An M5 cap screw goes down through a small aircraft's wing and holds a rotor boom below it. The wing's rib is nylon and must not be crushed by the screw. Design the piece between screw head and boom.

- A 10 mm aluminium post, tapped M5, comes up into the rib from the boom. Its end lies 16.4 below the wing's upper face, on the same axis.
- The axis is tilted 4 degrees from square to that face.
- The screw's head is 8.5 across and may stand on top of the wing.
- The rib is 24 wide; its bore will be made to suit.
- The screw is tightened to about 3 kN. In flight the boom pulls down on this joint with up to 180 N.
- The piece stays in the wing when the boom is removed.

Each aircraft has two, so 80 are needed a year.

Screw preload should run from metal to metal, with only the boom's pull reaching the nylon. A flanged bush does both. It is turned from 6061-T6 bar, shank first.

The shank is 9 mm outside with a 5.3 mm bore, and stands on the post. With its 0.3 mm chamfer the end face has 33 mm², so 3 kN presses it with 90 MPa, which 6061-T6 takes.

The flange is 14 mm across and 2.5 mm thick. Its ring bears on about 87 mm² of nylon, so 180 N gives 2 MPa, a low stress for nylon. It also fits within the 24 mm rib.

The whole length is 17 mm, which puts the flange's top about 0.6 mm above the skin. A tilt of 4 degrees lowers one edge by 0.5 mm, so the rim stays just above the skin all round.

The seat is bonded into the rib, which keeps it in the wing when the screw is out.

CAD program (OpenSCAD, mm):

```openscad
// Screw seat.

$fn = 96;

SCREW_SEAT = [5.3, 9, 14, 2.5, 17];  // bore, shank, flange, its thickness, length
BUSH_CHAMFER = 0.3;

module flanged_bush(bore, shank, flange, flange_t, length) {
    r = shank / 2;
    // The half section (radius, z) of a round piece.
    rotate_extrude()
        polygon([
            [bore / 2, 0],
            [flange / 2, 0],
            [flange / 2, -flange_t],
            [r, -flange_t],
            [r, BUSH_CHAMFER - length],
            [r - BUSH_CHAMFER, -length],
            [bore / 2, -length]
        ]);
}

flanged_bush(SCREW_SEAT[0], SCREW_SEAT[1], SCREW_SEAT[2], SCREW_SEAT[3], SCREW_SEAT[4]);
```
